The lid closes the top of a rack case and its cooling duct. It comes off whenever cards or fans are changed. x from the middle, y forward from the rear face, z from the underside; mm.

- It rests at z 174 on ledges along the sides. The sides' outer faces are at x ±214; the ledges' inner edges at ±204.
- M3 threads at z 167: in the rear face at x ±159, in each side at y 110, 350 and 590.
- At the front it tucks under a flange whose underside is at z 175.5 and which starts at y 635; the panel behind that flange is at y 648.5.
- Rack ears cover the sides from y 633 forward.
- The rack leaves 450 between posts and 177 in height, screw heads included.
- One person fits it by hand with a screwdriver. 3,000 a year.

The front flange leaves 1.5 mm over the ledges. Sheet of 0.8 mm slides in with 0.7 to spare, and the top ends at z = 174.8. Galvanised DX51D needs no paint that would scrape off there.

The front edge reaches y = 645.8, so 10.8 mm is held under the flange without screws. A 5 mm lip turned down stiffens that edge; at 405 wide it drops between the ledges.

Skirts 12 deep at the sides and rear cover the threads, with 3.4 mm holes for M3. The side skirts stand 0.3 mm off the body so the lid goes on easily, and stop at y = 621, short of the ears. Corners are rounded to 3 mm for the hands. Eight holes and four bends call for no special tool, so the lid is laser-cut and folded.

The model, in OpenSCAD:

```openscad
// Lid. Drawn where it lies on the case: the front edge under the panel's flange,
// two screws at the rear and three in each skirt.

$fn = 96;

WIDTH = 428;
HEIGHT = 174;
T = 1;  // sheet
R = 1;  // inside bend radius
LEDGE = 10;
CLEAR_M3 = 3.4;
REAR_TOP_L = WIDTH - 2 * LEDGE - T;
LID_SCREW_X = 159;
LID_SCREW_Z = HEIGHT - 7;
LID_T = 0.8;
LID_SKIRT = 12;
LID_PLAY = 0.3;
LID_L = 643;
LID_SKIRT_L = 620;
LID_CORNER = 3;
LID_LIP = 5;                   // stiffens the front edge
LID_SCREW_Y = [110, 350, 590]; // screws through the skirts

side = WIDTH / 2 + LID_PLAY + LID_T;
top = HEIGHT + LID_T;
bend = R + LID_T;
eps = 0.01;

// Section of a flange: x toward the sheet, y up, outside corner at the origin.
module bent_section(height, t, r) {
    b = r + t;
    step = 360 / $fn;
    polygon(concat(
        [[b + eps, 0]],
        [for (a = [90 : step : 180]) [b + b * cos(a), -b + b * sin(a)]],
        [[0, -height - eps], [t, -height - eps]],
        [for (a = [180 : -step : 90]) [b + r * cos(a), -b + r * sin(a)]],
        [[b + eps, -t]]
    ));
}

// Face of a flange, with its lower corners rounded by tip.
module flange_outline(width, height, tip) {
    hull() {
        translate([-width / 2, tip - height])
            square([width, height - tip + eps]);
        if (tip > 0)
            for (s = [-1, 1])
                translate([s * (width / 2 - tip), tip - height])
                    circle(r = tip);
    }
}

// A downward flange with its bend. corner: middle of the outside corner line;
// back: toward the sheet that it is bent from.
module flange(corner, back, width, height, t = T, r = R, tip = 0) {
    translate(corner)
        rotate([0, 0, atan2(back[1], back[0])])
            intersection() {
                rotate([90, 0, 0])
                    linear_extrude(width + 2 * eps, center = true)
                        bent_section(height, t, r);
                translate([-eps, 0, 0])
                    rotate([90, 0, 90])
                        linear_extrude(r + t + 3 * eps)
                            flange_outline(width, height, tip);
            }
}

module sheet() {
    w = 2 * (side - bend);
    translate([0, R, HEIGHT])
        linear_extrude(LID_T)
            hull() {
                translate([-w / 2, 0])
                    square([w, LID_L - LID_CORNER]);
                for (s = [-1, 1])
                    translate([s * (w / 2 - LID_CORNER), LID_L - LID_CORNER])
                        circle(r = LID_CORNER);
            }
}

module lid() {
    sheet();
    flange([0, -LID_T, top], [0, 1], REAR_TOP_L, LID_SKIRT, LID_T, tip = LID_CORNER);
    flange([0, R + LID_L + bend, top], [0, -1], REAR_TOP_L - 2 * T, LID_LIP, LID_T);
    for (s = [-1, 1])
        flange([s * side, R + LID_SKIRT_L / 2, top], [-s, 0], LID_SKIRT_L, LID_SKIRT, LID_T, tip = LID_CORNER);
}

module rear_holes() {
    for (s = [-1, 1])
        translate([s * LID_SCREW_X, 0, LID_SCREW_Z])
            rotate([90, 0, 0])
                cylinder(d = CLEAR_M3, h = 4 * LID_T, center = true);
}

module skirt_holes() {
    for (y = LID_SCREW_Y)
        translate([0, y, LID_SCREW_Z])
            rotate([0, 90, 0])
                cylinder(d = CLEAR_M3, h = 2 * (side + LID_T), center = true);
}

difference() {
    lid();
    rear_holes();
    skirt_holes();
}
```
